First gear of a toy car's drive, fixed on the motor shaft and turning a crown gear at right angles.

- Shaft: 2 mm, with a straight knurl on its last 4 mm. It stands 10 mm out of the motor, whose bearing boss takes the first 1.6 mm.
- Crown gear: 24 teeth, module 0.5, 20° pressure angle, for a 9-tooth mate. Its axis crosses the shaft's 4.9 mm beyond the shaft's end.
- Crown teeth run from 5.75 to 7.1 mm from that axis. Their roots lie 3.0 mm from the shaft's centreline and their tips 1.85 mm.
- 4,300 rpm free, 2 mN m stalled.
- No key, screw or glue; it must not slip at stall.
- Quiet, with light grease.
- 100,000 a year.

At stall the teeth carry only 0.002 / 0.00225 = 0.9 N, so strength is easy. The difficulty is having nine teeth round a 2 mm shaft.

Standard 20° teeth are undercut below 17. I shift the profile outward by 0.4 of the module, which thickens the roots and puts the root circle at 1.75 mm radius. That leaves 0.77 mm of wall over the bore. The tips at 2.9 mm clear the crown's roots by 0.1 mm.

Acetal runs quietly and stands the press fit. The bore is 1.96 mm, so the shaft stretches it by 2% and the knurl bites in. A small funnel at one end starts it on the shaft.

The gear is 4.8 mm long. That covers the whole knurl and reaches past both ends of the crown's teeth. It is a plain prism with a through bore, gated on a flat face away from the teeth.

CAD program (FreeCAD, mm):

```python
"""Motor pinion."""

import FreeCAD as App
import Part
from FreeCAD import Vector
from math import acos, cos, degrees, pi, radians, sin, tan

PINION_PRESS = 0.04
MODULE, PRESSURE_ANGLE, THINNING, ROOT_ROUND = 0.5, 20, 0.04, 0.15
MOTOR_PINION = (9, 0.4, 2.9, 1.75)  # teeth, shift, tip_r, root_r
PINION_L = 4.8
MOTOR_SHAFT_D = 2


def funnel(d, size=0.3):
    """The lead-in of a hole that starts at the floor and runs up."""
    return Part.makeCone(d / 2 + size, d / 2, size)


def base_radius(teeth):
    return MODULE * teeth / 2 * cos(radians(PRESSURE_ANGLE))


def half_tooth(teeth, shift, r):
    """Half the angle, in radians, that an involute tooth fills at a radius."""
    angle, involute = radians(PRESSURE_ANGLE), lambda a: tan(a) - a
    thickness = MODULE * (pi / 2 + 2 * shift * tan(angle)) - THINNING
    return thickness / (MODULE * teeth) + involute(angle) - involute(acos(min(base_radius(teeth) / r, 1)))


def polar(r, a):
    return Vector(r * cos(radians(a)), r * sin(radians(a)), 0)


def spur(gear):
    """An involute gear's outline with round roots; a tooth lies along +x."""
    teeth, shift, tip_r, root_r = gear
    step, toe_r, foot_r = 360 / teeth, root_r + ROOT_ROUND, base_radius(teeth)
    mid_r = (2 * foot_r + tip_r) / 3
    foot, mid, tip = [degrees(half_tooth(teeth, shift, r)) for r in (foot_r, mid_r, tip_r)]
    edges = []
    for k in range(teeth):
        a = k * step
        edges += [
            Part.LineSegment(polar(toe_r, a - foot), polar(foot_r, a - foot)).toShape(),
            Part.Arc(polar(foot_r, a - foot), polar(mid_r, a - mid), polar(tip_r, a - tip)).toShape(),
            Part.LineSegment(polar(tip_r, a - tip), polar(tip_r, a + tip)).toShape(),
            Part.Arc(polar(tip_r, a + tip), polar(mid_r, a + mid), polar(foot_r, a + foot)).toShape(),
            Part.LineSegment(polar(foot_r, a + foot), polar(toe_r, a + foot)).toShape(),
            Part.Arc(polar(toe_r, a + foot), polar(root_r, a + step / 2), polar(toe_r, a + step - foot)).toShape(),
        ]
    return Part.Face(Part.Wire(edges))


bore_d = MOTOR_SHAFT_D - PINION_PRESS
gear = spur(MOTOR_PINION).extrude(Vector(0, 0, PINION_L))
gear = gear.cut(Part.makeCylinder(bore_d / 2, PINION_L))
gear = gear.cut(funnel(bore_d))

result = gear
Part.show(result)
```
